In the sliding carriage of a robot's wheel suspension, ball bushings 21 mm across sit in two bores that are open at the underside, and something has to shut them in. From the middle of that underside, which is flat and 166 × 40 mm, the bores lie at ±36 mm along its length, a 12 mm post passes through each, and M4 threads are ready at ±19 mm. A fixed shelf lies 15.5 mm below, with a rubber ring, 19 mm across and 4 mm high, round each post; the carriage must fall at least 9 mm before it lands on these rings, which it does with 90 N whenever the robot is lifted. We need 400 a year.

The travel sets the thickness. Of the 15.5 mm below the carriage the ring takes 4 mm; a 1.5 mm plate leaves 10 mm of fall, while 3 mm would leave only 8.5. Screw heads 2.2 mm high still stay 1.8 mm off the shelf when the carriage lands.

It is a flat piece of DC01, laser cut and powder coated. The post holes are 14 mm: 1 mm clear of the post all round, yet 3.5 mm of plate covers the rim of each bushing and 2.5 mm lands on the rubber ring. Steel suits a plate that takes the landing at the edge of a hole.

At 100 × 30 mm the outline stays within the carriage's underside, and its corners are rounded to 4 mm. Two 4.5 mm holes take the screws.

CAD program (build123d, mm):

```python
"""Bushing keeper. Shuts the ball bushings into their bores, and lands on the rubber rings round the posts."""

from build123d import *

SHEET = 1.5
CLEAR = {3: 3.4, 4: 4.5, 5: 5.5, 6: 6.6}
POST_X = 36
POST_Y = 84
POST_PAIR, POSTS = ([(POST_X, y), (-POST_X, y)] for y in (0, POST_Y))
SLIDER_WIDTH = 40
TOWERS_LENGTH = 104
KEEPER_HOLE = 14
KEEPER_SCREWS = [(s * 19, 0) for s in (1, -1)]


def level(z):
    """The plane at height z; its sketches are (x, y), and it faces up."""
    return Plane.XY.offset(z)


def rounds(plane, spots, d, depth, mode=Mode.ADD):
    """Round bosses at spots, from the plane along its normal."""
    with BuildSketch(plane) as circles:
        with Locations(*spots):
            Circle(d / 2)
    extrude(circles.sketch, depth, dir=plane.z_dir, mode=mode)


def holes(plane, spots, d, depth):
    rounds(plane, spots, d, depth, Mode.SUBTRACT)


def pads(plane, spots, size, depth, corner=0, mode=Mode.ADD):
    """Rectangular pads at spots, from the plane along its normal."""
    with BuildSketch(plane) as shapes:
        with Locations(*spots):
            RectangleRounded(*size, corner) if corner else Rectangle(*size)
    extrude(shapes.sketch, depth, dir=plane.z_dir, mode=mode)


with BuildPart() as keeper:
    pads(level(0), [(0, 0)], (TOWERS_LENGTH - 4, SLIDER_WIDTH - 10), SHEET, 4)
    holes(level(0), POST_PAIR, KEEPER_HOLE, SHEET)
    holes(level(0), KEEPER_SCREWS, CLEAR[4], SHEET)

result = keeper.part
```
